- A smooth shell over a foam float on an underwater vehicle's deck. It also carries a ball mount for a small camera.
- Datum: a round foam plug's axis at deck level; x forward, z up. The plug's radius is 46.3 mm; beside it, foam reaches x = 29.6.
- Deck: 12.7 mm thick, ends at x = 216. Thread-forming 2.9 mm screws rise 6.3 mm above it at x = 72 and 184, y = ±44.5.
- A cover laps over the shell as far as x = 86. Inside, it is 74.5 mm high and 48.5 mm to each side at the deck, leaning in 2°, with 22 mm shoulders. Its 2.9 mm screw enters from above at x = 73, y = 0. It has six air slots, 16 × 2 mm along x, centred on x = 73 at y = ±9, ±14 and ±19.
- Neighbours stand at y = ±50, but M3 screw heads reach in to y = ±48.8 at x = 107 to 138, up to 26 mm above the deck. Under the shell, M4 screw heads 4 mm high reach out to y = ±46 at x = 158. A bar crosses 78 mm up at x = 89 to 109.
- Ball mount: a base 32 mm wide on two M4 screws 48.5 mm apart along x, centred on x = 157; 10 N at a ball 23.5 mm up.
- Sun, sea; trapped air must escape.
- 1,000 a year, plus 1,000 for the stern without the mount.

With 2,000 shells a year on the same deck pattern, one mould pays. Bow and stern share the moulding, and only the bow's is drilled for the ball mount. ASA stands sun and salt water.

The wall is 2 mm. The sides lean in 2°, which is the cover's own slope and lets the shell leave the mould. The end towards the plug is hollowed to 46.7 mm radius, 0.4 mm clear of the foam.

Forward of x = 100 the top falls by 3.3°, and the nose leans back 9° with 23 mm corners, ending at x = 214. At 74.5 mm high the shell stays under the bar. Its sides clear the screw heads by 0.4 mm, outside and inside.

Four columns on the side walls take the deck screws in 8 mm deep pilot holes, and a boss under the roof, 9 mm deep with the wall, takes the cover's screw. Inside corners are rounded by 1 mm. Six slots, 16 × 2 mm, let air out at the highest part, straight through the cover's own.

Two 4.5 mm holes, square to the sloping roof, take the mount. Pulled sideways, its 10 N tip the base over its edge, 16 mm from the line of the screws, and put 10 × 23.5 / 16 / 2 = 7 N on each. Pulled along x, they put 10 × 23.5 / 48.5 = 5 N on one.

CAD program (build123d, mm):

```python
"""Front fairing."""

import functools
import math
from build123d import *

UP = (0, 0, 1)
DOWN = (0, 0, -1)
ABOVE, BELOW = (Align.CENTER, Align.CENTER, Align.MIN), (Align.CENTER, Align.CENTER, Align.MAX)
BOTH = (1, -1)
CLEAR = {2: 2.4, 2.5: 2.9, 3: 3.4, 4: 4.5, 5: 5.5, 6: 6.6, 10: 10.2}  # clearance holes by thread
PILOT = {2.2: 1.7, 2.9: 2.3, 4.2: 3.3}
ROOT_R = 1  # inside corners of mouldings: half their wall
FAIRING_START, FAIRING_END, FAIRING_HALF, FAIRING_H, FAIRING_WALL = 30, 214, 48.5, 74.5, 2
FAIRING_DRAFT, FAIRING_LEAN, FAIRING_SLOPE, FAIRING_KNEE = 2, 9, 3.3, 100
FAIRING_CORNER, FAIRING_SHOULDER, FAIRING_WELL = 23, 22, 46.7
FAIRING_SCREWS = [(x, s * 44.5) for x in (72, 184) for s in BOTH]
COVER_SCREW_X = 73
VENT = (16, 2)
FAIRING_COLUMN, COVER_BOSS = 5.8, 9  # the screw columns' width, and the depth of the boss for the cover's screw
BALL_HOLES = 48.5
BALL_X = 157


def rounded(corners):
    """A polygon whose corners (x, y, radius) are filleted."""
    area = sum(a[0] * b[1] - b[0] * a[1] for a, b in zip(corners, corners[1:] + corners[:1]))
    with BuildSketch() as sketch:
        Polygon(*[c[:2] for c in (corners if area > 0 else corners[::-1])], align=None)
        for x, y, *radius in corners:
            if radius and radius[0]:
                fillet(sketch.vertices().sort_by_distance((x, y, 0))[0], radius[0])
    return sketch.sketch


def turn(profile, mode=Mode.ADD):
    """Revolves a profile of (radius, z) corners about z."""
    revolve(rounded(profile).moved(Rot(90, 0, 0)), Axis.Z, mode=mode)


def holes(d, depth, points, facing=UP):
    """Holes that start at the points, in a face that looks toward `facing`."""
    with Locations(*[Plane(p, z_dir=facing).location for p in points]):
        Cylinder(d / 2, depth, align=BELOW, mode=Mode.SUBTRACT)


def level(points, z):
    return [(p[0], p[1], z) for p in points]


def tan(angle):
    return math.tan(math.radians(angle))


def fairing_top(x):
    return FAIRING_H - (x - FAIRING_KNEE) * tan(FAIRING_SLOPE)


@functools.cache
def fairing_body(inset):
    """The fairing as a solid, or with an inset the room inside it."""
    foot = -1 if inset else 0
    with BuildPart() as body:
        nose = FAIRING_END - inset - FAIRING_H * tan(FAIRING_LEAN)
        side = [(0, foot), (FAIRING_END - inset - foot * tan(FAIRING_LEAN), foot), (nose + 1, fairing_top(nose) - inset),
            (FAIRING_KNEE, FAIRING_H - inset, 500 - inset), (0, FAIRING_H - inset)]
        extrude(rounded(side).moved(Rot(90, 0, 0)), FAIRING_HALF + 1, both=True)
        lean = lambda z: FAIRING_HALF - inset - z * tan(FAIRING_DRAFT)
        extrude(Plane.YZ * rounded([(-lean(-2), -2), (lean(-2), -2), (lean(80), 80), (-lean(80), 80)]), FAIRING_END + 2, mode=Mode.INTERSECT)
        fillet([e for e in body.edges() if e.center().X > 200 and e.bounding_box().size.Z > 50], FAIRING_CORNER - inset)
        fillet([e for e in body.edges() if e.bounding_box().min.Z > 55 and e.center().X > 1 and (abs(e.center().Y) > 25 or e.center().X > 195)],
            FAIRING_SHOULDER - inset)
        slab_x = FAIRING_START + inset
        extrude(rounded([(-1, -2), (slab_x, -2), (slab_x + 82 * tan(FAIRING_DRAFT), 80), (-1, 80)]).moved(Rot(90, 0, 0)), 60, both=True,
            mode=Mode.SUBTRACT)
        turn([(0, -2), (FAIRING_WELL + inset, -2), (FAIRING_WELL + inset + 82 * tan(1), 80), (0, 80)], Mode.SUBTRACT)
    return body.part


def vents(x, ys, top):
    """Rows of three slots that let trapped air out."""
    with BuildSketch(Plane.XY.offset(top - 2.5)) as slots:
        with Locations(*[(x, y + 5 * k) for y in ys for k in (-1, 0, 1)]):
            SlotOverall(*VENT)
    return slots.sketch


def fairing_room(play):
    """The room inside the fairing, between its screw columns and under the boss for the cover's screw, less that play"""
    with BuildPart() as room:
        add(fairing_body(FAIRING_WALL + play))
        fillet([e for e in room.edges() if e.bounding_box().max.X < COVER_SCREW_X and e.center().Z > 0], ROOT_R)  # round the end wall
        for x, y in FAIRING_SCREWS:
            with BuildSketch(Plane.XY.offset(-1)):
                with Locations((x, y + math.copysign(3, y))):
                    SlotOverall(FAIRING_COLUMN + 6 + 2 * play, FAIRING_COLUMN + 2 * play, rotation=90)
            extrude(amount=FAIRING_H, taper=-0.5, mode=Mode.SUBTRACT)
            fillet([e for e in room.edges(Select.NEW) if e.center().Z > 0], ROOT_R)
        with Locations((COVER_SCREW_X, 0, FAIRING_H - COVER_BOSS - 2 * play)):
            Cone(2.9 + play, 3.1 + play, COVER_BOSS - 1 + 2 * play, align=ABOVE, mode=Mode.SUBTRACT)
        fillet(room.edges(Select.NEW), ROOT_R)
    return room.part


@functools.cache
def make_rear_fairing():
    with BuildPart() as fairing:
        add(fairing_body(0))
        add(fairing_room(0), mode=Mode.SUBTRACT)
        holes(PILOT[2.9], 8, level(FAIRING_SCREWS, 0), DOWN)
        holes(PILOT[2.9], COVER_BOSS, [(COVER_SCREW_X, 0, FAIRING_H)])
        extrude(vents(COVER_SCREW_X, (-14, 14), FAIRING_H), 3, mode=Mode.SUBTRACT)
    return fairing.part


BALL_SEAT = Pos(BALL_X, 0, fairing_top(BALL_X)) * Rot(0, FAIRING_SLOPE, 0)

with BuildPart() as fairing:
    add(make_rear_fairing())
    with Locations(BALL_SEAT):
        holes(CLEAR[4], 6, [(s * BALL_HOLES / 2, 0, 2) for s in BOTH])

result = fairing.part
```
